We need a lid for the electronics end of a 56 mm robot joint. Take z = 0 at its outer face, running inward, with y toward the supply sockets.

It meets the barrel at z 12 and centres on a 52.47 mm bracket rim that starts at z 10.2. Two bracket posts, 2.6 mm in radius, have M2 threads: at x +24.5 the top is at z 6, at x -24.5 at z 7.5. The 51 mm circuit board lies at z 8.6. Its two sockets, each 13.2 x 5.2 mm, stand at x ±6.9, y 16.6 and reach z 1.8; a rubber plug will close their opening. A status light sits at x 15, y 4.8. Power transistors in a 25 x 4 mm strip at y -1.4 have their tops at z 7.6 and must shed heat into the lid through a soft pad. Leave a place for a label. It will see dust, and we build 1,000 a year.

This lid closes, centres and cools, so it is turned from 6061 bar, pocketed on the mill and anodised black.

A 52.55 mm bore slips over the bracket rim with 0.08 mm of play. The face is only 1.6 mm thick, too thin for a 2.2 mm deep screw counterbore. Two pillars inside therefore carry the screws down to the posts. They end at z 6 and z 7.5. Turned half round, the longer pillar would meet the taller post and hold the lid 1.5 mm open, so it shuts one way only.

A solid boss reaches z 6 above the transistors, leaving 1.6 mm for the squeezed pad. The port is 28 x 7.8 mm, 0.5 mm wider than the socket pair at each end. A 1 mm deep recess beside it takes the plug's wings. The lamp hole is 2 mm, and the label field is sunk 0.15 mm.

Left open, the lamp hole would let dust through to the circuit board. After anodising it is therefore filled with clear epoxy through the full 1.6 mm of the face, which still lets the light out. The drop, about 5 mm³, goes in from the inside against tape on the outer face, so that it ends flush, and it cures before the lid is fitted.

The part in CadQuery (millimetres):

```python
"""Rear cover."""

import cadquery as cq

BARREL_D = 56
COVER_L = 12
LEAD_IN = 0.3
EDGE = 0.2
M2 = 2
CLEARANCE = {M2: 2.3}
COVER_CHAMFER = 0.8
COVER_FACE, COVER_PLAY = 1.6, 0.05
COVER_SCREW_R, COVER_CBORE_D, COVER_CBORE = 24.5, 4.5, 2.2
LAMP_X, LAMP_Y, LAMP_D = 15, 4.8, 2  # filled with clear epoxy after anodising, against dust
PORT_W, PORT_H, PORT_Y, PORT_R = 28, 7.8, 16.6, 2
WING_W, WING_H, WING_DEPTH = 34, 4.4, 1
LABEL_W, LABEL_H, LABEL_Y, LABEL_DEPTH = 35, 7, -14, 0.15
PILLAR_R, PILLAR_BLEND = 3.2, 3.5
HEAT_BOSS_W, HEAT_BOSS_H, HEAT_BOSS_Y, HEAT_BOSS_AT = 25, 4, -1.4, 6
BRACKET_D = 52.5
POST_AT = 7.5
TALL_POST_AT = 6

COVER_BORE = BRACKET_D + COVER_PLAY
COVER_HOLLOW_D = 2 * (COVER_SCREW_R - PILLAR_R) - 1
WING_Y = PORT_Y + (PORT_H - WING_H) / 2


def rounded_block(w, h, r, y, z, depth):
    """A block with rounded upright edges, centred on x = 0."""
    return (
        cq.Workplane("XY", origin=(0, y, z))
        .rect(w, h)
        .extrude(depth)
        .edges("|Z")
        .fillet(r)
    )


def cover_pocket():
    outline = (
        cq.Sketch()
        .circle(BRACKET_D / 2 - EDGE)
        .parray(COVER_SCREW_R, 0, 360, 2)
        .circle(PILLAR_R, mode="s")
        .reset()
        .vertices()
        .fillet(PILLAR_BLEND)
        .reset()
    )
    depth = POST_AT - COVER_FACE
    return (
        cq.Workplane("XY", origin=(0, 0, COVER_FACE))
        .placeSketch(outline)
        .extrude(depth)
        .cut(rounded_block(HEAT_BOSS_W, HEAT_BOSS_H, 1, HEAT_BOSS_Y, COVER_FACE, depth))
    )


def tall_post_room():
    """It takes one pillar down to the tall post, and leaves the other standing."""
    outline = (
        cq.Sketch()
        .circle(COVER_BORE / 2)
        .parray(COVER_SCREW_R, 180, 360, 1)
        .circle(PILLAR_R, mode="s")
        .reset()
        .vertices("<X")
        .fillet(PILLAR_BLEND)
        .reset()
    )
    return (
        cq.Workplane("XY", origin=(0, 0, TALL_POST_AT))
        .placeSketch(outline)
        .extrude(POST_AT - TALL_POST_AT)
    )


cover = (
    cq.Workplane("XY")
    .circle(BARREL_D / 2)
    .extrude(COVER_L)
    .faces("<Z").edges().chamfer(COVER_CHAMFER)
    .faces(">Z").edges().chamfer(EDGE)
    .faces(">Z").workplane(origin=(0, 0, 0))
    .cboreHole(COVER_HOLLOW_D, COVER_BORE, COVER_L - POST_AT, COVER_L - HEAT_BOSS_AT)
    .faces(">Z").edges(cq.selectors.RadiusNthSelector(0)).chamfer(LEAD_IN)
)

cover = cover.cut(cover_pocket()).cut(tall_post_room())

port = rounded_block(PORT_W, PORT_H, PORT_R, PORT_Y, 0, COVER_FACE)
lamp = cq.Workplane("XY").center(LAMP_X, LAMP_Y).circle(LAMP_D / 2).extrude(COVER_FACE)
wings = rounded_block(WING_W, WING_H, PORT_R, WING_Y, 0, WING_DEPTH)
label = cq.Workplane("XY").center(0, LABEL_Y).slot2D(LABEL_W, LABEL_H).extrude(LABEL_DEPTH)
cover = cover.cut(port).cut(lamp).cut(wings).cut(label)

cover = (
    cover.faces("<Z")
    .workplane(origin=(0, 0, 0))
    .pushPoints([(COVER_SCREW_R, 0), (-COVER_SCREW_R, 0)])
    .cboreHole(CLEARANCE[M2], COVER_CBORE_D, COVER_CBORE, POST_AT)
)

result = cover
```
